- A small motor turns a scanning head through a round belt. This is the pulley on the motor's shaft.
- Belt: silicone, 1.5 mm thick, pulling about 0.4 N in each strand. Its centre line runs at 50 mm diameter on the head, and the head must turn at one fifth of the motor's speed.
- Heights from the motor's mounting face: belt centre at 8.5 mm, shaft end at 10.5 mm.
- Shaft: 2 mm, with a flat 0.5 mm deep from 6.5 mm upward.
- Head torque 1.5 mN m steady, 6 mN m at start. Motor speed 1,500 rpm in use.
- The belt must stay on when it is slipped over by hand and when the robot is knocked.
- Quiet running for hours a day, in dry and slightly dusty air.
- Quantity: 30,000 a year.

A fifth of 50 mm puts the belt's centre line at 10 mm diameter. Acetal is stiff, holds a small press fit and moulds accurately. Two slides form the groove in the injection mould.

- The groove is round, 0.77 mm in radius, so the 1.5 mm belt beds in to half its thickness. Flanges of 11.8 mm flare out on both sides and guide it back after a knock.
- At start the belt must pass 6 / 25 = 0.24 N. It wraps about 133° of this pulley. Even with a friction of 0.5, strands of 0.4 N can pass about 0.4 N.
- The pulley is 4 mm thick, from 6.5 to 10.5 mm. That puts the groove at the belt's height, uses the whole flat and ends level with the shaft.
- The bore is 1.96 mm with a matching flat. The press holds the pulley along the shaft, and the flat carries the torque, so it needs no screw to unbalance it.

CAD program (CadQuery, mm):

```python
"""Lidar pulley. Heights count from the floor under the robot: the motor's mounting face lies at z = 56."""

import math
import cadquery as cq

WALL = 2.0
FLAT = 0.5
BELT_Z = 64.5
BELT_D = 1.5
SMALL_PULLEY_D = 10


def flatted(d, flat):
    """A round section with one flat, so far from its axis."""
    y = math.sqrt((d / 2) ** 2 - flat**2)
    return cq.Workplane("XY").moveTo(flat, -y).threePointArc((-d / 2, 0), (flat, y)).close()


def belt_groove(d):
    return (
        cq.Workplane("XZ")
        .moveTo(d / 2, BELT_Z)
        .circle(BELT_D / 2 + 0.02)
        .revolve(360, (0, 0, 0), (0, 1, 0))
    )


r = SMALL_PULLEY_D / 2
half = [(r, 0.7), (r + 0.9, 1.1), (r + 0.9, WALL), (0, WALL)]
pulley = (
    cq.Workplane("XZ")
    .polyline([(x, BELT_Z + z) for x, z in half] + [(x, BELT_Z - z) for x, z in half[::-1]])
    .close()
    .revolve(360, (0, 0, 0), (0, 1, 0))
    .cut(belt_groove(SMALL_PULLEY_D))
    .cut(flatted(1.96, 1 - FLAT).extrude(2 * WALL).translate((0, 0, BELT_Z - WALL)))
)

result = pulley
```
